Housing of a lift tower, 100 a year. Origin: lift screw at deck level, y rearward.

- End plates at z = 12 and 364 are 84 wide, reach y = 59, and have M4 holes at x = ±36, y = 26 and 53.
- Inside runs a slider 72 wide, y = -24 to 20. Its side wings, y = -24 to -18, leave the tower.
- A sheet 62.4 x 1.5, centred at y = 24, slides in from above.
- Both sides take M4 knobs at y = -5, z = 306 and 346; the +x side takes M4 screws at y = -1, z = 254 and 272.
- Rear, as (x, z): M3 screws at (±22, 70), (±17, 335), (0, 230) and (0, 280); 12 mm socket at (-20, 300); 10 mm sockets at (-18, 165) and (22, 200); a 44 x 33 board passes through at (0, 255).

Splashes of solvent and alkali.

One constant section can carry nearly all of this: screw ports, guides for the sheet, and thicker strips for threads. A hundred lengths of 352 are 35 m a year, enough to justify an extrusion die. Bent sheet would need each of those features added.

The section is a channel, open to the front and ending at y = -17, so the slider's wings pass 1 ahead of it. Walls are 3. They grow to 5 where the sides are tapped, which still leaves 1 beside the slider. Four ports in the section are tapped M4 for the end plates. Lips 3 deep hold the loose sheet in a slot of 1.8.

6063 extrudes cleanly into such detail. After sawing, a window of 50 x 40 is milled for the board, which leaves at least 3 around it. The holes are drilled and tapped in a jig, and paint keeps alkali off the metal.

CAD program (CadQuery, mm):

```python
"""Tower profile. Built at its height over the deck."""

import cadquery as cq

PITCH = {3: 0.5, 4: 0.7, 5: 0.8, 6: 1, 8: 1.25, 10: 1.5, 12: 1.75}
SOCKET_D = 12
TOWER_W = 84
TOWER_REAR = 59
TOWER_WALL = 3
TOWER_CORNER = 4
PANEL_T = 1.5
PROFILE_FRONT = -17
END_T = 12
HEAD_Z = 364
PORTS, PORT_W, SIDE_RIB = [(x, y) for x in (-36, 36) for y in (26, 53)], 9, (5, 18)
GUARD_Y = 24
GUARD_W = 63
GUARD_PLAY = 0.3
GUARD_LIP = 3
KNOB_Y = -5
KNOB_Z = (306, 346)
TOWER_BOARD_Z = 255
SWING_SOCKET = (-20, 300)
PUMP_SOCKET = (-18, 165)
STIRRER_SOCKET = (22, 200)
PUMP_SOCKET_D = 10
TOWER_WINDOW = (50, 40, 4)
TOWER_HATCH_SCREWS = [(0, -25), (0, 25)]
PUMP_Z = 70
PUMP_SCREW_X = 22
DISTRIBUTOR_Z = 335
DISTRIBUTOR_SCREW_X = 17
STRIPPER_Y = (-13, 11)
STRIPPER_SCREWS = (254, 272)


def tower_section(length):
    half = TOWER_W / 2
    inner = half - TOWER_WALL
    plan = cq.Workplane("XY", origin=(0, 0, END_T))
    body = (
        plan.polyline([
            (-half, PROFILE_FRONT),
            (-half, TOWER_REAR),
            (half, TOWER_REAR),
            (half, PROFILE_FRONT),
            (inner, PROFILE_FRONT),
            (inner, TOWER_REAR - TOWER_WALL),
            (-inner, TOWER_REAR - TOWER_WALL),
            (-inner, PROFILE_FRONT),
        ])
        .close()
        .extrude(length)
        .edges("|Z and >Y")
        .fillet(TOWER_CORNER)
    )
    # thicker where it is tapped
    ribs = (
        plan.pushPoints([(side * (half - SIDE_RIB[0] / 2), KNOB_Y) for side in (-1, 1)])
        .rect(*SIDE_RIB)
        .extrude(length)
    )
    # lips for the cable guard
    lips = (
        plan.pushPoints([(-GUARD_W / 2, GUARD_Y), (GUARD_W / 2, GUARD_Y)])
        .rect(2 * GUARD_LIP, 3 * PANEL_T + GUARD_PLAY)
        .extrude(length)
    )
    groove = plan.center(0, GUARD_Y).rect(GUARD_W, PANEL_T + GUARD_PLAY).extrude(length)
    # screw ports
    ports = plan.pushPoints(PORTS).rect(PORT_W, PORT_W).extrude(length).edges("|Z").fillet(1.5)
    cores = plan.pushPoints(PORTS).circle((4 - PITCH[4]) / 2).extrude(length)
    return body.union(ribs).union(lips).cut(groove).union(ports).cut(cores)


STRIPPER_HOLES = [(sum(STRIPPER_Y) / 2, z) for z in STRIPPER_SCREWS]
PUMP_SCREWS = [(-PUMP_SCREW_X, PUMP_Z), (PUMP_SCREW_X, PUMP_Z)]
DISTRIBUTOR_SCREWS = [(-DISTRIBUTOR_SCREW_X, DISTRIBUTOR_Z), (DISTRIBUTOR_SCREW_X, DISTRIBUTOR_Z)]

profile = tower_section(HEAD_Z - END_T)
for z, depth in ((HEAD_Z, -11), (END_T, 11)):
    profile = profile.cut(
        cq.Workplane("XY", origin=(0, 0, z)).pushPoints(PORTS).circle(4 / 2).extrude(depth)
    )

for side in (-1, 1):  # for the splash guard's knobs
    profile = profile.cut(
        cq.Workplane("YZ", origin=(side * TOWER_W / 2, 0, 0))
        .pushPoints([(KNOB_Y, z) for z in KNOB_Z])
        .circle(4 / 2)
        .extrude(-side * SIDE_RIB[0])
    )
profile = profile.cut(
    cq.Workplane("YZ", origin=(TOWER_W / 2, 0, 0))
    .pushPoints(STRIPPER_HOLES)
    .circle(4 / 2)
    .extrude(-SIDE_RIB[0])
)

rear = cq.Workplane("XZ", origin=(0, TOWER_REAR, 0))
hatch = cq.Workplane("XZ", origin=(0, TOWER_REAR, TOWER_BOARD_Z))
window_w, window_h, window_r = TOWER_WINDOW
profile = (
    profile
    .cut(rear.pushPoints(PUMP_SCREWS + DISTRIBUTOR_SCREWS).circle(3 / 2).extrude(TOWER_WALL))
    .cut(hatch.rect(window_w, window_h).extrude(TOWER_WALL).edges("|Y").fillet(window_r))
    .cut(hatch.pushPoints(TOWER_HATCH_SCREWS).circle(3 / 2).extrude(TOWER_WALL))
    .cut(rear.pushPoints([SWING_SOCKET]).circle((SOCKET_D + 0.3) / 2).extrude(TOWER_WALL))
    .cut(
        rear.pushPoints([PUMP_SOCKET, STIRRER_SOCKET])
        .circle((PUMP_SOCKET_D + 0.2) / 2)
        .extrude(TOWER_WALL)
    )
)

result = profile
```
